A golf-ball picking drum is a stack of plastic discs on a steel axle. This part closes the stack at each end and presses it together.

- The axle is 20 mm in diameter. At one end the part is locked to it; at the other it must slide about 3 mm as the plastic swells and shrinks.
- The end discs are flat outside, with 3 mm webs. Behind the web, a ring of 108 mm outside diameter carries the pressure.
- Three M8 tie rods pass through on a 74 mm circle. Each has a stack of disc springs, 23 mm across, that presses on this part with 530 N.
- Room outward from the disc's face: 29 mm.
- Wet grass, -5 to 40 °C.
- 60 a year, the same part for both ends.

Three springs press with 1,590 N in all, and the thin disc web must not take this in spots. The flange is therefore 108 mm across and 6 mm thick, as wide as the ring behind the web, and passes the force on to it.

A hub of 40 mm diameter brings the length to 20 mm. That equals the bore, so the sliding flange doesn't tilt and jam. The bore of 20.06 mm runs freely on the axle. The springs clear both the hub and the rim by 5.5 mm.

The tie rods pass through 9 mm holes. A radial M6 thread in the hub takes a set screw at the locked end and stays empty at the other, so one part serves both.

It is turned from 6061-T6 bar, which cuts fast and doesn't rust onto the axle, then drilled, tapped and powder coated. The bore and the M6 thread are plugged for the coating: a coat of 0.06 mm on the wall would narrow the bore to 19.94 mm, too tight for the axle.

The part in build123d (millimetres):

```python
"""Drum flange."""

import math
from build123d import *

DRUM_AXLE_D = 20
SPACER_D = 108
TIE_PCD = 74
FLANGE_T = 6
FLANGE_HUB_D = 40
FLANGE_L = 20
NX = (-1, 0, 0)
UP = (0, 0, 1)
LOW = (Align.CENTER, Align.CENTER, Align.MIN)


def sin(angle):
    return math.sin(math.radians(angle))


def cos(angle):
    return math.cos(math.radians(angle))


def at(x, y, z, way=UP, along=None):
    """A place whose z points along way, and whose x points along the other direction."""
    return Location(Plane((x, y, z), x_dir=along, z_dir=way))


def ring(diameter, count, start=0):
    """Points on a bolt circle."""
    return [(diameter / 2 * cos(start + 360 * k / count), diameter / 2 * sin(start + 360 * k / count)) for k in range(count)]


def outline(corners):
    """A polygon; a third number rounds that corner."""
    with BuildSketch() as sketch:
        Polygon(*[corner[:2] for corner in corners], align=None)
        for x, y, *radius in corners:
            if radius:
                fillet(sketch.vertices().sort_by_distance((x, y, 0))[0], radius[0])
    return sketch.sketch


def turned(profile):
    """A profile of (radius, z) revolved about z."""
    with BuildPart() as part:
        with BuildSketch(Plane.XZ):
            add(outline(profile))
        revolve(axis=Axis.Z)
    return part.part


def drum_flange_profile():
    bore, rim, hub = DRUM_AXLE_D / 2 + 0.03, SPACER_D / 2, FLANGE_HUB_D / 2
    return [(bore, 0.5), (bore + 0.5, 0), (rim - 0.5, 0), (rim, 0.5), (rim, FLANGE_T - 0.5), (rim - 0.5, FLANGE_T), (hub, FLANGE_T), (hub, FLANGE_L - 1), (hub - 1, FLANGE_L), (bore + 0.5, FLANGE_L), (bore, FLANGE_L - 0.5)]


SET_SCREW_Z = (FLANGE_T + FLANGE_L) / 2

with BuildPart() as flange:
    add(turned(drum_flange_profile()))
    with Locations(*ring(TIE_PCD, 3)):
        Hole(4.5)
    with Locations(at(0, 0, SET_SCREW_Z, NX)):
        Cylinder(3, FLANGE_HUB_D, align=LOW, mode=Mode.SUBTRACT)

result = flange.part
```
